- The first bone of a robot finger, between the knuckle and the middle bone. 240 a year.
- Two parallel hinge pins, 3 mm hardened dowels, 40 mm apart.
- Knuckle end: a fork with a 5.2 mm slot, whose flat floor lies 4 mm behind the pin. The pin is tight in that fork.
- Far end: the middle bone's tongue is 5 mm thick and has a square heel 4 mm behind its pin. That tongue turns freely on its pin.
- Each joint curls 0 to 80° toward the palm and must stop hard when straight.
- A closing cord and a return cord run 4.6 mm to the palm side and back side of the pin line.
- A round plastic collar, 6 mm long, is bonded round the middle of the bone and guides both cords.
- Load: 50 N on the fingertip, 85 mm from the first pin, sideways or backward.

The bone has to be slim between its cords yet survive a visitor's pull, so I mill it from 7075-T6 bar in two set-ups and ream the pin holes in a jig.

The tongue and shank are 5 mm wide and 7 mm deep, which leaves the cords free at 4.6 mm. Sideways, where the tongue leaves the knuckle's fork, the stress is 50 × 81 / (7 × 5² / 6) = 139 MPa, well under the alloy's yield of about 500.

The tongue's end is its own stop. On the back it is square and meets the fork's floor when the finger is straight. On the palm side it is rounded, so the joint can curl. I estimate 350 MPa at that heel under a backward pull, which needs a test.

The far end widens to a 10 mm fork with a 5.2 mm slot. Its holes are 2.99 mm to grip the pin. The tongue's hole is 3.1 mm and runs free.

The model, in CadQuery:

```python
"""Finger root."""

import cadquery as cq

PHALANGES = 40, 25, 20
PRESS = 0.02
COLLAR_LENGTH = 6
FINGER_PIN, FINGER_TONGUES, FINGER_FORKS, FINGER_PLAY = 3, (5, 5, 4), (10, 10, 8), 0.1  # widths joint by joint; a pin is as long as its fork is wide
BONE = 7
BONE_CORNER = 1
FORK_END = 3
FINGER_HEEL = 4  # a tongue's square heel meets the floor of its fork when the joint is straight

joint = 0
length, tongue = PHALANGES[joint], FINGER_TONGUES[joint]
collar = -(length + COLLAR_LENGTH) / 2
half, slot = FINGER_FORKS[joint + 1] / 2, FINGER_TONGUES[joint + 1] / 2 + FINGER_PLAY
low = -length - FINGER_HEEL

# Half the outline, as (x, z), of a shank that leaves its collar at one height and forks round a joint's pin at another.
plan = [
    (tongue / 2, FINGER_HEEL),
    (tongue / 2, collar - 1.5),
    (half, collar - 4),
    (half, low),
    (slot, low),
    (slot, -length + FINGER_HEEL),
]

link = (
    cq.Workplane("XZ")
    .polyline(plan + [(-x, z) for x, z in reversed(plan)])
    .close()
    .extrude(BONE / 2, both=True)
)
# where the shank starts to widen, then the slot floor, fork shoulders and tongue end
link = link.edges("|Y").edges(">>Z[3]").fillet(3)
link = link.edges("|Y").edges(">>Z[1] or >>Z[2] or >Z").fillet(BONE_CORNER)

# side profile: rounded fork ends and a heel left square on one side
profile = (
    cq.Workplane("YZ")
    .center(0, (FINGER_HEEL + low) / 2)
    .rect(BONE, FINGER_HEEL - low)
    .extrude(2 * half, both=True)
    .edges("|X and <Z")
    .fillet(FORK_END)
    .edges("|X and >Z and >Y")
    .fillet(FINGER_HEEL)
)
link = link.intersect(profile)

# pin holes
link = link.cut(
    cq.Workplane("YZ").circle((FINGER_PIN + FINGER_PLAY) / 2).extrude(2 * half, both=True)
)
link = link.cut(
    cq.Workplane("YZ")
    .center(0, -length)
    .circle((FINGER_PIN - PRESS / 2) / 2)
    .extrude(2 * half, both=True)
)

result = link
```
